Lightning that strikes a wind turbine's rotor must reach the frame without passing through the bearings. A sprung brush does this, and it needs a holder.

The brush runs on the lower rim of a turning flange, 265 mm in diameter and 25 mm wide. Datum: the brush's upright axis at the middle of that rim. The brush comes in a holder threaded M18 x 1.5 that screws in from below, with a 24 mm hexagon. The hexagon must seat 25 mm below the rim. A flat, upright steel plate, 3 mm thick, stands 19.5 mm behind the axis and is earthed to the frame. Rotor parts sweep past 40 mm ahead of the axis.

Mechanical load is a few newtons of brush spring, but the joint must carry lightning current. It is exposed to rain. One per turbine, 12 a year.

Current decides the joint: the lug is welded to the earthed plate, because a screwed joint could rust and arc.

It is 6 mm S355, cut by laser, tapped, and painted with the frame. The thread and the hexagon's seat are masked from the paint, which would insulate the holder, and greased against rust. The plate lies level, its top 19 mm under the rim and its lower face at the 25 mm where the hexagon seats. Six millimetres gives the M18 x 1.5 thread four turns, enough for a few newtons once the hexagon is pulled tight.

The foot is 64 mm wide, for a long weld to the thin plate. From there the sides taper to 32 mm at the front, 18 mm ahead of the axis. That leaves 9 mm of steel in front of the thread and 22 mm to the sweeping rotor parts.

The model, in OpenSCAD:

```openscad
// Brush lug. It stands out from the earthed plate, under the rim of the turning flange.
// Origin: on the brush's axis at the lug's top face, 19 mm under the rim; z points down, y ahead.

$fn = 96;

PLATE_T = 6;
NACELLE_FRONT = 1040;
BRUSH_D = 18;
GEAR_Y = 868;
SHAFT_FLANGE = [182, 207];

BRUSH_Y = GEAR_Y + (SHAFT_FLANGE[0] + SHAFT_FLANGE[1]) / 2;

reach = BRUSH_Y - NACELLE_FRONT - 3;
eps = 0.01;

module lug() {
    difference() {
        linear_extrude(PLATE_T)
            polygon([[-32, -reach], [32, -reach], [16, 18], [-16, 18]]);
        translate([0, 0, -eps])
            cylinder(d = BRUSH_D, h = PLATE_T + 2 * eps);
    }
}

lug();
```
